Under each toe of a wheeled toy robot runs a free roller, which carries the front of the foot while the driven wheels sit behind. It turns on a fixed 2 mm steel pin, 4.5 mm above the floor, between two 4.6 mm bosses that are 11.6 mm apart, and comes through an opening in the sole that is 9.7 mm long; it rolls at 0.17 m/s on dusty floors without oil, slides sideways whenever the robot spins, and may for a moment carry the whole weight of 4 N, in 400,000 pieces a year.

A roller that also has to skid sideways wants a hard, slippery skin, so there is no tyre. Acetal slides on the floor and runs dry on the steel pin, and it moulds to size in one shot.

The pin's height sets the diameter, 9 mm. The width of 11 mm leaves 0.3 mm at each boss and spreads the load, so that the toe doesn't mark soft floors.

The bore is 2.2 mm in the middle and opens to 2.34 mm at the ends. The play lets dust through instead of jamming, and the taper frees the core pins. At 0.17 m/s the roller makes 6 turns a second. The pin bears only on the narrow middle of the bore: once that has worn in by 0.013 mm it carries on 2 mm of length, and 4 N over 2 × 2 mm is 1 MPa, still little for acetal.

Deep recesses from both ends leave a hub and a rim, each about 1 mm thick, on a 1.6 mm web, so the rim doesn't sink along most of its width. The web is thicker than the rim, so a faint sink, about 0.01 mm deep, can remain round the middle of the tread; it doesn't hinder the rolling. The mould parts at the middle, where the roller is widest, and the rim's edges are eased for the sideways slide.

The part in build123d (millimetres):

```python
"""Toe roller."""

from functools import cache
from build123d import *

ADD = Mode.ADD
SHAFT_D = 2
ROLLER_D = 9
ROLLER_W = 11


def turned(steps, mode=ADD):
    """A closed (radius, z) outline turned about z."""
    with BuildSketch(Plane.XZ, mode=Mode.PRIVATE) as sketch:
        Polygon(*steps, align=None)
    revolve(sketch.sketch, Axis.Z, mode=mode)


@cache
def make_toe_roller():
    r, w = ROLLER_D / 2, ROLLER_W / 2
    right = [(SHAFT_D / 2 + 0.17, w), (2.15, w), (2.25, 0.8), (3.35, 0.8), (3.45, w), (r - 0.4, w), (r - 0.1, w - 0.4)]
    with BuildPart() as roller:
        turned([(SHAFT_D / 2 + 0.1, 0), *right, (r, 0), *[(x, -z) for x, z in right[::-1]]])
    return roller.part


result = make_toe_roller()
```
